An 8 mm steel plate runs inside an overhead rail with a track 45 mm wide, and this part carries one wheel on each side of it. It sits in a reamed 14 mm hole in the plate and holds two ball bearings, 10 bore and 8 wide, whose inner faces lie 9.5 either side of the plate's mid-plane. Each wheel brings up to 300 N, centred 14.5 from that plane; the axle itself doesn't turn, it must not wander sideways, and 960 are needed a year, for dry indoor use.

A stepped round piece, 960 times a year, is bar work for the lathe. Free-cutting 11SMnPb30 is strong enough: at the 10 mm journal's shoulder, 300 N × 5 mm / 98 mm³ is 15 MPa.

The middle is 14.05 mm and presses into the 14 mm hole. A 17 mm collar, 3 long, stops against the plate's face, so pressing it home also centres the axle. Shoulders at 9.5 either side of the middle locate the bearings.

The journals are 10.01 mm, a light press. A groove beyond each bearing takes a standard circlip, so a worn wheel can be pulled off with its bearing while the axle stays in its plate. At 40 mm overall, the axle ends 2.5 mm short of each track wall. Half-millimetre chamfers lead the bearings and the press seat in.

CAD program (CadQuery, mm):

```python
"""Axle."""

import cadquery as cq

LEAD = 0.5  # lead-in on bores, spigots and shaft ends

AXLE_D = 14
AXLE_PRESS = 0.05
AXLE_COLLAR_D, AXLE_COLLAR_L = 17, 3
AXLE_SHOULDER = 9.5
AXLE_END = 20
B6000 = (10, 26, 8)
JOURNAL_D = B6000[0] + 0.01  # m6
CLIP_GROOVE = 9.6
CLIP_T = 1
RUNNER_T = 8

clip = AXLE_SHOULDER + B6000[2]
groove_w = CLIP_T + 0.1

journals = cq.Workplane("XY").cylinder(2 * AXLE_END, JOURNAL_D / 2).edges("%CIRCLE").chamfer(LEAD)
seat = cq.Workplane("XY").cylinder(2 * AXLE_SHOULDER, (AXLE_D + AXLE_PRESS) / 2).edges("%CIRCLE").chamfer(LEAD)
collar = cq.Workplane("XY").workplane(offset=RUNNER_T / 2).circle(AXLE_COLLAR_D / 2).extrude(AXLE_COLLAR_L)
groove = cq.Workplane("XY").workplane(offset=clip).circle(AXLE_D / 2).circle(CLIP_GROOVE / 2).extrude(groove_w)

result = journals.union(seat).union(collar).cut(groove).cut(groove.mirror("XY"))
```
